Close the left side of a toy robot's greased gearbox and carry its shaft ends. Positions are (rear, up) in mm from the 2.0 wheel axle, which runs through; depths count outward from the case's face. That face spans -9.05 to 11.95 and -2.95 to 17.95, with some corners cut away and a 3.6 lobe round the front screw. A 1.2 shaft at (8.1, 11.9) ends 1.7 deep. A 2.0 idler pin turns at (-5.3, 8.9), with 2.4 between its gear, 0.1 inside the face, and its head. A 1.0 pin, ending 1.6 deep, swings round the 1.2 shaft from (3.7, 6.5) to (1.3, 10.3) and must be stopped at both ends. The case offers a 1.48 hole at (6.9, 16.3), a 1.48 wide slot at (9.2, -0.5) and screw pilots at (-9.1, 2.6) and (10.1, 16.1) for 1.7 screws. The motor, centred at (-3.3, 6.8), ends 5.7 inside the face and must not back out. The wheel starts 3.05 outside the case's face. Tooth forces reach 3.1 N; 200,000 a year.

Steel shafts can run directly in acetal, so the plate is its own set of bearings and no bushes are needed. It is moulded 1 mm thick, with bosses only where shafts need length. They reach 2.8 mm out, 0.25 short of the wheel.

The bores are 0.1 mm over their shafts: 2.1 for axle and idler pin, 1.3 for the cross shaft. Axle and cross-shaft bores have lead-ins, as the plate is pushed over both shafts. The idler's boss is 2.2 mm long, which leaves 0.2 mm of end play between gear and head.

The swinging pin runs in an arc-shaped slot 1.1 mm wide, whose two ends are its stops. A 1.4 mm post reaches inward to 0.2 mm from the motor's end and keeps it in.

Two 1.5 mm pegs, 2.6 mm long, enter hole and slot before the cross shaft and the swinging pin reach the plate. They locate; the two screws hold.

CAD program (build123d, mm):

```python
"""Left side plate. x points outward from the robot's middle, with the case's face at 14.3; y points to the rear and z up, with the wheel axle at (-8, 12)."""

import math
from build123d import *

RIGHT, LEFT = -1, 1
WALL = 1.3
RIB = 1.0
DRAFT = 0.7
FIT = 0.1  # a side, round a piece that only lies in its seat
SNUG = 0.1  # on the diameter of a bearing; the gears' fine teeth bear no more
LEAD = 0.3  # chamfers that lead a shaft or a peg in
AXLE = (-8, 12)  # y, z
MODULE = 0.4
CLOSE = 0.05  # the centres stand so much nearer than nominal, because the bearings' play lets the gears part
IDLER_SLACK = 0.1  # idler and output gear, whose teeth overlap most, stand so much further apart
PINION_TEETH, GEAR_TEETH, OUTPUT_TEETH, IDLER_TEETH = 9, 26, 28, 24
TOOTH_FORMS = {PINION_TEETH: (0.4, 0.85, 1.4), GEAR_TEETH: (-0.3, 1, 1.25), OUTPUT_TEETH: (-0.15, 1, 1.4), IDLER_TEETH: (0, 1, 1.4)}  # shift, addendum, dedendum
END_PLAY = 0.1
SHAFT_PLAY = 0.3
GEAR_PIN_D = 1
CROSS_SHAFT_D = 1.2
CROSS_SHAFT_L = 32
AXLE_D = 2
IDLER_PIN_D = 2
IDLER_HEAD_H = 0.5
CROSS_REACH = 14.4
CROSS_ANGLE = 56
SWING = -38  # the swinging gear's throw about the cross shaft: halfway it is clear of both output gear and idler
MOTOR_L = 15
CASE_FRONT, CASE_REAR, CASE_BOTTOM, CASE_TOP, CASE_STEP_Y, CASE_STEP_Z = -17.3, 4.2, 8.8, 30.2, -11.5, 25.9
CASE_HEEL = 3.3  # the case's rear wall stands here at the foot
CASE_OUTLINE = [(-12, CASE_BOTTOM), (CASE_HEEL, CASE_BOTTOM), (CASE_HEEL, 17), (CASE_REAR, 19), (CASE_REAR, CASE_TOP), (-9.6, CASE_TOP), (CASE_STEP_Y, 28),
                (CASE_STEP_Y, CASE_STEP_Z), (-14.4, CASE_STEP_Z), (CASE_FRONT, 23), (CASE_FRONT, 14.3)]  # y, z at the case's web; its draft leaves the face 0.25 a side smaller
CASE_HALF = 14.3
WEB_X1 = -6.4
SIDE_PLATE_T = 1
CASE_SCREWS = {RIGHT: [(2.4, 14.6), (-8.6, 28)], LEFT: [(-17.1, 14.6), (2.1, 28.1)]}  # the first of each side stands in a lobe
CASE_PEGS = {RIGHT: [(1.2, 11.5), (-14.4, 23.1)], LEFT: [(-1.1, 28.3), (1.2, 11.5)]}  # the first of each side goes into a round hole, the second into a slot
CASE_PEG_D, CASE_PEG_L, CASE_LOBE_D = 1.5, 2.6, 4.1
LAY_PIN_FLOAT = 0.1
GEAR_ROOM_R = 5.7
MOTOR_STOP, MOTOR_STOP_D, MOTOR_PLAY = (-14.45, 14.85), 1.4, 0.2  # a post of the left side plate keeps the motor in its sleeve
BOSS_END_X, SHAFT_BOSS_D, AXLE_BOSS_D, PLATE_LEAD = 17.1, 3.2, 4.2, 0.5
SMALL_SCREW_D = 1.7


def polar(centre, reach, angle):
    return centre[0] + reach * math.cos(math.radians(angle)), centre[1] + reach * math.sin(math.radians(angle))


def bearing(a, b):
    return math.degrees(math.atan2(b[1] - a[1], b[0] - a[0]))


def apex(a, to_a, b, to_b):
    """The point at these distances from a and b, left of the line from a to b."""
    base = math.dist(a, b)
    return polar(a, to_a, bearing(a, b) + math.degrees(math.acos((to_a**2 + base**2 - to_b**2) / (2 * to_a * base))))


def centres(count, mate_count):
    return MODULE * ((count + mate_count) / 2 + TOOTH_FORMS[count][0] + TOOTH_FORMS[mate_count][0]) - CLOSE


STAGE = centres(PINION_TEETH, GEAR_TEETH)
CROSS = polar(AXLE, CROSS_REACH, CROSS_ANGLE)
LAYSHAFT = apex(AXLE, centres(PINION_TEETH, OUTPUT_TEETH), CROSS, STAGE)  # also the swinging gear's place going forward
SWUNG = polar(CROSS, STAGE, bearing(CROSS, LAYSHAFT) + SWING)  # its place in reverse
IDLER = apex(AXLE, centres(OUTPUT_TEETH, IDLER_TEETH) + IDLER_SLACK, SWUNG, centres(PINION_TEETH, IDLER_TEETH))
IDLER_HEAD_X = BOSS_END_X - IDLER_HEAD_H


def on_shaft(x, centre, way=1, angle=0):
    """A place on a shaft that lies along x; its z points the given way."""
    return Location(Plane((x, *centre), x_dir=(0, *polar((0, 0), 1, angle)), z_dir=(way, 0, 0)))


def rod(start, end, d, draft=0):
    """A round bar or hole, d across at its start; with draft it grows toward its end."""
    way = Vector(end) - Vector(start)
    plane = Plane(start, z_dir=way)
    if draft:
        return Solid.make_cone(d / 2, d / 2 + way.length * math.tan(math.radians(draft)), way.length, plane)
    return Solid.make_cylinder(d / 2, way.length, plane)


def rod_x(centre, x0, x1, d, draft=0):
    return rod((x0, *centre), (x1, *centre), d, draft)


def grown(points, by):
    """A polygon with all its sides moved outward."""
    before, after = points[-1:] + points[:-1], points[1:] + points[:1]
    way = math.copysign(1, sum(p[0] * q[1] - q[0] * p[1] for p, q in zip(points, after)))
    corners = [(p, bearing(a, p), (bearing(p, b) - bearing(a, p) + 180) % 360 - 180) for a, p, b in zip(before, points, after)]
    return [polar(p, by / math.cos(math.radians(turn / 2)), heading + turn / 2 - 90 * way) for p, heading, turn in corners]


def ruled(*sections):
    """A solid with flat faces between polygons, each a list of points in space."""
    wires = [Wire.make_polygon(points) for points in sections]
    walls = [Face(Wire.make_polygon([a[k - 1], a[k], b[k], b[k - 1]])) for a, b in zip(sections, sections[1:]) for k in range(len(a))]
    return Solid(Shell([Face(wires[0]), *walls, Face(wires[-1])])).fix()


def prism_x(points, x0, x1, draft=0):
    """A (y, z) outline at x0, drawn to x1; with draft it grows that way."""
    far = grown(points, abs(x1 - x0) * math.tan(math.radians(draft)))
    return ruled([(x0, y, z) for y, z in points], [(x1, y, z) for y, z in far])


def turned(profile):
    """A solid of revolution about z from (r, z) corners."""
    with BuildPart() as body:
        with BuildSketch(Plane.XZ):
            Polygon(*profile, align=None)
        revolve(axis=Axis.Z)
    return body.part.solid()


def bore(d, length, lead=LEAD):
    """A hole with a lead-in at its lower end."""
    return turned([(0, 0), (d / 2 + lead, 0), (d / 2, lead), (d / 2, length), (0, length)])


def bore_x(centre, x0, x1, d, lead=LEAD):
    """A hole along x with a lead-in at x0."""
    return on_shaft(x0, centre, math.copysign(1, x1 - x0)) * bore(d, abs(x1 - x0), lead)


def swing_slot(x0, x1, grow, taper=0):
    """The way of the swinging gear's pin, widened by grow on all sides; with taper it narrows toward x1."""
    way = Edge.make_three_point_arc(LAYSHAFT, polar(CROSS, STAGE, bearing(CROSS, LAYSHAFT) + SWING / 2), SWUNG)
    with BuildPart() as slot:
        with BuildSketch(Plane.YZ.offset(x0)):
            SlotArc(way, GEAR_PIN_D + 2 * grow)
        extrude(amount=x1 - x0, dir=(1, 0, 0), taper=taper)
    return slot.part


def case_half(hand, x0, x1, inset, draft):
    """One side of the gearbox, inset under its outside, drawn from x0 to x1."""
    body = prism_x(grown(CASE_OUTLINE, -inset), x0, x1, draft)
    return body.fuse(rod_x(CROSS, x0, x1, 2 * (GEAR_ROOM_R + WALL - inset), draft)) if hand == RIGHT else body


def case_outside(hand, x0, x1, inset, draft):
    return case_half(hand, x0, x1, inset, draft).fuse(rod_x(CASE_SCREWS[hand][0], x0, x1, CASE_LOBE_D - 2 * inset, draft))


def locating_slot(hand, centre, room, x0, x1, w, draft=0):
    """An oblong that points at this side's first peg, w wide at x0; with draft it grows toward x1."""
    with BuildPart() as slot:
        with BuildSketch(Plane.YZ.offset(x0)):
            with Locations(centre):
                SlotCenterToCenter(2 * room, w, rotation=bearing(CASE_PEGS[hand][0], centre))
        extrude(amount=x1 - x0, taper=-draft)
    return slot.part


hand = LEFT

inner, outer, boss_end, floor = hand * CASE_HALF, hand * (CASE_HALF + SIDE_PLATE_T), hand * BOSS_END_X, hand * (CROSS_SHAFT_L + SHAFT_PLAY) / 2
peg = turned([(0, 0), (CASE_PEG_D / 2, 0), (CASE_PEG_D / 2, CASE_PEG_L - LEAD), (CASE_PEG_D / 2 - LEAD, CASE_PEG_L), (0, CASE_PEG_L)])
with BuildPart() as plate:
    add(case_outside(hand, inner, outer, 0.1, 0))
    add(rod_x(AXLE, inner, boss_end, AXLE_BOSS_D))
    add(rod_x(CROSS, inner, boss_end, SHAFT_BOSS_D))
    add([on_shaft(inner, centre, -hand) * peg for centre in CASE_PEGS[hand]])
    if hand == LEFT:
        add(rod_x(IDLER, inner, IDLER_HEAD_X - END_PLAY, AXLE_BOSS_D))
        add(rod_x(IDLER, inner, boss_end, IDLER_PIN_D + SNUG), mode=Mode.SUBTRACT)  # the pin's step leads it in
        add(rod_x(MOTOR_STOP, WEB_X1 + MOTOR_L + MOTOR_PLAY, inner, MOTOR_STOP_D, DRAFT))
        add(swing_slot(inner, boss_end, RIB + FIT))
        add(swing_slot(inner, floor, SNUG / 2), mode=Mode.SUBTRACT)
        add(swing_slot(inner, inner + PLATE_LEAD + FIT, SNUG / 2 + PLATE_LEAD, 45), mode=Mode.SUBTRACT)
    else:
        add(rod_x(LAYSHAFT, inner, boss_end, SHAFT_BOSS_D))
        # right plate only: a slot for the end of a gear pin that is fast in the case
        add(locating_slot(hand, LAYSHAFT, LAY_PIN_FLOAT, inner, floor, GEAR_PIN_D + SNUG), mode=Mode.SUBTRACT)
        add(locating_slot(hand, LAYSHAFT, LAY_PIN_FLOAT, inner + hand * PLATE_LEAD, inner, GEAR_PIN_D + SNUG, 45), mode=Mode.SUBTRACT)
    add(bore_x(CROSS, inner, floor, CROSS_SHAFT_D + SNUG, PLATE_LEAD), mode=Mode.SUBTRACT)
    add(bore_x(AXLE, inner, boss_end, AXLE_D + SNUG), mode=Mode.SUBTRACT)
    add([rod_x(centre, inner, outer, SMALL_SCREW_D + 0.2) for centre in CASE_SCREWS[hand]], mode=Mode.SUBTRACT)

result = plate.part
```
